Three a year are needed of a piece that clamps the outer ring of a crossed roller bearing in a robot's forearm. The zero plane is the bearing's elbow-side face.

- Bearing: 50 × 80 × 13. The outer ring may be touched only outside Ø70; the inner ring turns against it.
- The elbow's collar turns 5.5 mm in front of the zero plane. Its Ø57 boss runs through the middle up to the bearing.
- The bearing's housing begins 0.2 mm behind the plane, so that the plate meets the ring first. It has eight Ø4.5 holes, 16 mm long, at (±38.5, ±26) and (±26, ±38.5), open to a tool only from the far end.
- The forearm leaves 105 × 87 mm.
- Screw heads, Ø10, at (±45, ±36) in the collar must stay open to a driver.
- Tilt on the bearing: 250 N m in work, up to 610 N m in a crash.

There is no room for screw heads between bearing and collar, so the screws come from the housing's side and the threads are in this plate. At 4 mm thick it leaves 1.5 mm to the turning collar and gives an M4 a thread as deep as its diameter. In a crash the worst screw pulls 4 × 610 / (8 × 0.093) = 3.3 kN. In so short a thread I prefer steel to aluminium.

The crash also bends the plate, and plain S235 does not bear that. At each corner two screws pull 5.6 mm outside the ring's edge, and beside their holes only 22 mm of plate is left to bend: 2 × 3300 × 5.6 / (22 × 4² / 6) = 630 MPa, where S235 yields at 235. So the plate is of S700MC, which yields at 700 MPa. The corner's tip, 5.9 mm beyond the screws, comes to rest on the housing and levers their pull up to 3.3 × (1 + 5.6 / 5.9) = 6.4 kN; an M4 of class 8.8 is good for 5.1 kN, one of class 12.9 for 8.5 kN. So the screws are of class 12.9.

The Ø70 bore gives a 5 mm lip on the outer ring and clears the Ø57 boss. The outline is an 86 mm square with its corners cut to Ø103. That fits the forearm and lets a driver past to the collar's screws, whose heads begin 52.6 mm from the axis.

The plate is flat, so it is laser-cut, and the eight threads are tapped in a jig.

CAD program (CadQuery, mm):

```python
"""Roll retainer. Clamps the bearing's outer ring"""

import cadquery as cq

J4_RELIEF_D = 70
ROOT_W = 86
ROOT_D = 103
RETAINER_T = 4  # of S700MC; S235 would yield in a crash
RETAINER_SCREWS = (77, 52)  # M4, class 12.9


def corners(size, at=(0, 0)):
    return [(at[0] + i * size[0] / 2, at[1] + j * size[1] / 2) for i in (-1, 1) for j in (-1, 1)]


RETAINER_HOLES = corners(RETAINER_SCREWS) + corners(RETAINER_SCREWS[::-1])


def root_blank(thickness):
    """Fits into the forearm's root, and lets a driver past to the collar's screws."""
    disc = cq.Workplane("XY").circle(ROOT_D / 2).extrude(thickness)
    return cq.Workplane("XY").rect(ROOT_W, ROOT_W).extrude(thickness).intersect(disc)


retainer = (
    root_blank(RETAINER_T)
    .cut(cq.Workplane("XY").circle(J4_RELIEF_D / 2).extrude(RETAINER_T))
    .cut(cq.Workplane("XY").pushPoints(RETAINER_HOLES).circle(4 / 2).extrude(RETAINER_T))
)

result = retainer
```
